Design the pinion for a small servo's motor. All heights are from the motor's mounting face, on the shaft axis, in mm.

- Shaft: Ø1.5, knurled, ending at 3.8. The motor's front boss is Ø4.5 and 1.2 high.
- The motor is fitted from below with the pinion already on. The pinion passes through the Ø4.55 hole that centres the boss, and enters mesh endways.
- Wheel: 51 teeth, module 0.3, 20°, shift −0.4, axis 9.15 away, from 2.7 to 3.5. It can float up by 0.2.
- A fixed roof lies at 4.1.
- 7 mN·m at stall, 19,600 rpm unloaded, reversing constantly; greased.
- 100,000 a year, fitted with simple tools.

Centres of 9.15 mm and a 51-tooth wheel leave 10 teeth. The +0.4 shift thickens their feet, which would otherwise be cut away badly at this number. The tips are Ø3.84, so the pinion passes the Ø4.55 hole.

The tooth force is only 7 / 1.5 = 4.7 N. Brass carries that without heat treatment, and it is turned from bar and hobbed.

The bore is Ø1.45, 0.05 mm under the shaft, so the knurl bites. Between bore and tooth root, 0.52 mm of wall remains.

The pinion is 2 mm long and sits flush with the shaft's end, so a flat ram sets its height without a gauge. It then covers the wheel's full width and stays 0.6 mm clear of the motor's boss. Its teeth have their full height only up to 3.5, so when the wheel floats up, 0.2 of its 0.8 mm runs beside the bevel.

The outer tooth ends are bevelled 0.3 mm to find the wheel's gaps as the motor goes in. A 0.2 mm chamfer at the other end starts the bore on the shaft.

The part in FreeCAD (millimetres):

```python
"""Motor pinion. A flat ram presses it on until it stops on the shaft's end, flush.
z = 0 is the pinion's inner end, 1.8 above the motor's mounting face."""

import FreeCAD as App
import Part
from FreeCAD import Vector
from math import acos, cos, pi, radians, sin, tan

LEAD_IN = 0.3
MOUTH = 0.2  # chamfer that starts the bore on the shaft
PRESSURE_ANGLE, SHIFT, BACKLASH = 20, 0.4, 0.02
MODULE, TEETH = 0.3, 10
TIP_D = MODULE * (TEETH + 2 + 2 * SHIFT)
ROOT_D = TIP_D - 4.5 * MODULE

MOTOR_PINION_BORE = 1.45
MOTOR_PINION_B = 2


def tooth_plan():
    """Involute teeth, the first of them on +x."""
    pressure = radians(PRESSURE_ANGLE)
    base, tip, root = MODULE * TEETH / 2 * cos(pressure), TIP_D / 2, ROOT_D / 2
    thick = MODULE * (pi / 2 + 2 * SHIFT * tan(pressure)) - BACKLASH

    def half_angle(r):
        roll = acos(min(base / r, 1))
        return thick / (MODULE * TEETH) + tan(pressure) - pressure - tan(roll) + roll

    def at(r, angle):
        return Vector(r * cos(angle), r * sin(angle), 0)

    def flank(points):
        curve = Part.BSplineCurve()
        curve.interpolate(points)
        return curve.toShape()

    foot, step = max(base, root), 2 * pi / TEETH
    radii = [foot + (tip - foot) * k / 4 for k in range(5)]
    edges = []
    for i in range(TEETH):
        mid = i * step
        low, high = mid - half_angle(foot), mid + half_angle(foot)
        if foot > root:
            edges.append(Part.LineSegment(at(root, low), at(foot, low)).toShape())
        edges.append(flank([at(r, mid - half_angle(r)) for r in radii]))
        edges.append(Part.Arc(at(tip, mid - half_angle(tip)), at(tip, mid), at(tip, mid + half_angle(tip))).toShape())
        edges.append(flank([at(r, mid + half_angle(r)) for r in reversed(radii)]))
        if foot > root:
            edges.append(Part.LineSegment(at(foot, high), at(root, high)).toShape())
        edges.append(Part.Arc(at(root, high), at(root, mid + step / 2), at(root, low + step)).toShape())
    return Part.Face(Part.Wire(edges))


def bevel(z):
    """What is turned off the teeth at their end z, so that they slide into mesh."""
    outer, height = TIP_D / 2 + 1, LEAD_IN + 1
    start = Vector(0, 0, z - height)
    ring = Part.makeCylinder(outer, height, start).cut(
        Part.makeCone(outer, TIP_D / 2 - LEAD_IN, height, start)
    )
    # the seam lies in a gap between teeth
    return ring.rotated(Vector(0, 0, 0), Vector(0, 0, 1), 180 / TEETH)


pinion = tooth_plan().extrude(Vector(0, 0, MOTOR_PINION_B))
pinion = pinion.cut(bevel(MOTOR_PINION_B))
pinion = pinion.cut(Part.makeCylinder(MOTOR_PINION_BORE / 2, MOTOR_PINION_B))
pinion = pinion.cut(Part.makeCone(MOTOR_PINION_BORE / 2 + MOUTH, MOTOR_PINION_BORE / 2, MOUTH))

result = pinion
Part.show(result)
```
